Plastic pads guide a palletiser's lifting trolley along tracks in its column, and this piece sets how far each pad stands off the trolley's steel plate; the nominal gap is 2 mm. The pad's foot measures 60 mm along the track and 40 mm across. Two M8 bolts pass through it 34 mm apart, on a line 23 mm from the edge nearest the track, and the column's wall stands 3.5 mm beyond that edge. A fitter must be able to change the piece through a small window, with the bolts slackened but still in place. The pad presses with up to 0.65 kN. Each machine has eight pads, so 480 are used a year in dry, dusty halls.

The bolts stay in, so round holes won't do. I cut two slots 9 mm wide, open at the edge nearest the track. The wall closes that side, so the shim is pushed in from the other side and its slots run over the bolts until they bottom.

Apart from its tab, the outline is 60 x 40 mm, the same as the pad's foot, so the pad is backed right to its edges. Behind the slots 12.5 mm of metal remains, which keeps the shim in one piece and gives the fitter something to push. A plain back edge would leave nothing to pull, though: once home, it would lie flush with the pad's, and the wall leaves only 3.5 mm in front, so an old shim couldn't readily be drawn out. That back edge therefore has a tab 20 mm wide and 10 mm long, with a 5 mm hole for a hook. The trolley's plate lies right behind the hole, so the hook needs a short tip, bent square, to catch the 2 mm sheet.

It is laser cut from 2 mm galvanised sheet. The zinc protects it without paint, which would add to the thickness that the shim is there to set. Other gauges cut to the same outline correct columns that stand slightly too close or too far apart. The 0.65 kN is small beside the clamping force of two M8 bolts.

The part in FreeCAD (millimetres):

```python
"""Pad shim. It slides in under the pad once the bolts are slack.

The origin lies midway between the bolts, and x points towards the track.
"""

import FreeCAD as App
import Part
from FreeCAD import Vector

PAD_W = (-17, 23)
PAD_L = 60
PAD_HOLES = (-17, 17)
PAD_SHIM_T = 2
PULL_L, PULL_W, PULL_HOLE = 10, 20, 5  # a hook in this tab draws the shim out
CLEAR = {4: 4.5, 5: 5.5, 6: 6.6, 8: 9, 10: 11, 12: 13.5, 14: 15.5, 16: 17.5}  # ISO 273 medium holes


def both(size):
    return -size, size


def field(u, v, r):
    """A plate between the limits u and v, with round corners."""
    plate = Part.makeBox(u[1] - u[0], v[1] - v[0], PAD_SHIM_T, Vector(u[0], v[0], 0))
    return plate.makeFillet(r, [e for e in plate.Edges if e.BoundBox.ZLength > PAD_SHIM_T / 2])


def slot(x, y, length, width):
    """A slot with its round end centred on x, y and its square end towards +x."""
    r = width / 2
    end = Part.Arc(Vector(x, y + r, 0), Vector(x - r, y, 0), Vector(x, y - r, 0)).toShape()
    sides = Part.makePolygon([
        Vector(x, y - r, 0),
        Vector(x + length, y - r, 0),
        Vector(x + length, y + r, 0),
        Vector(x, y + r, 0),
    ])
    return Part.Face(Part.Wire([end] + sides.Edges)).extrude(Vector(0, 0, PAD_SHIM_T))


part = field(PAD_W, both(PAD_L / 2), 2)
tab = field((PAD_W[0] - PULL_L, 0), both(PULL_W / 2), 2)  # runs on into the shim, so only its free corners are round
part = part.fuse(tab).removeSplitter()

part = part.cut(Part.makeCylinder(PULL_HOLE / 2, PAD_SHIM_T, Vector(PAD_W[0] - PULL_L / 2, 0, 0)))
for y in PAD_HOLES:
    part = part.cut(slot(0, y, 2 * PAD_W[1], CLEAR[8]))

result = part.removeSplitter()
Part.show(result)
```
